Foot for an upright sleeve that guides a lifting table's post. Datum: the machined pad it stands on.

- Pad: 82 mm square with a 60 mm hole in the middle, and M6 threads on a 62 mm square.
- Sleeve: steel, 56 mm outside, with a spigot 46 mm in diameter and 8 mm long below. It stays on for good, and must stand square to the pad.
- Tilting moment from the sleeve: 250 Nm.
- At the top of the stroke a disc 56 mm in diameter on the post's lower end comes up through the pad's hole and must be stopped at the datum, with up to 7.5 kN.
- 800 a year, indoors.

This plate holds the sleeve square and also acts as the lift's upper stop. Its hole is 46.4 mm, so the spigot drops in and the 56 mm disc cannot pass. The ring they share is 4.8 mm wide: 7500 / 772 mm² = 10 MPa.

Welding pulls the plate out of flat. So it is laser-cut from S235 2 mm over thickness, and after welding its underside is faced true to the sleeve, down to 10 mm. The spigot ends 2 mm short of that face, so the cutter and the disc meet only the plate.

The four 6.6 mm holes are drilled in the same set-up. The tilting moment puts about 250 / 0.062 / 2 = 2 kN on each of two screws. The disc pushes the plate up off the pad, which adds 7.5 / 4 = 1.9 kN to each of the four, so the worst carry 3.9 kN. M6 screws of class 8.8, tightened to about 9 kN, hold that. The outline is 80 mm square with R8 corners, just inside the pad. It is zinc-plated with the sleeve.

CAD program (build123d, mm):

```python
"""Guide flange."""

from functools import cache
from build123d import *

BOX_BOLTS = 62
GUIDE_FLANGE = 80
GUIDE_FLANGE_T = 10
SLEEVE_PILOT = 46
CLEAR = {3: 3.4, 4: 4.5, 5: 5.5, 6: 6.6, 8: 9, 10: 11}
CUT = Mode.SUBTRACT


def four(x, y):
    return [(x, y), (x, -y), (-x, -y), (-x, y)]


def grid(dx, dy):
    return four(dx / 2, dy / 2)


def pierce(points, d):
    with Locations(*points):
        Circle(d / 2, mode=CUT)


@cache
def make_guide_flange():
    """Its underside is faced square to the sleeve after welding."""
    with BuildPart() as plate:
        with BuildSketch():
            RectangleRounded(GUIDE_FLANGE, GUIDE_FLANGE, 8)
            Circle(SLEEVE_PILOT / 2 + 0.2, mode=CUT)
            pierce(grid(BOX_BOLTS, BOX_BOLTS), CLEAR[6])
        extrude(amount=GUIDE_FLANGE_T)
    return plate.part


result = make_guide_flange()
```
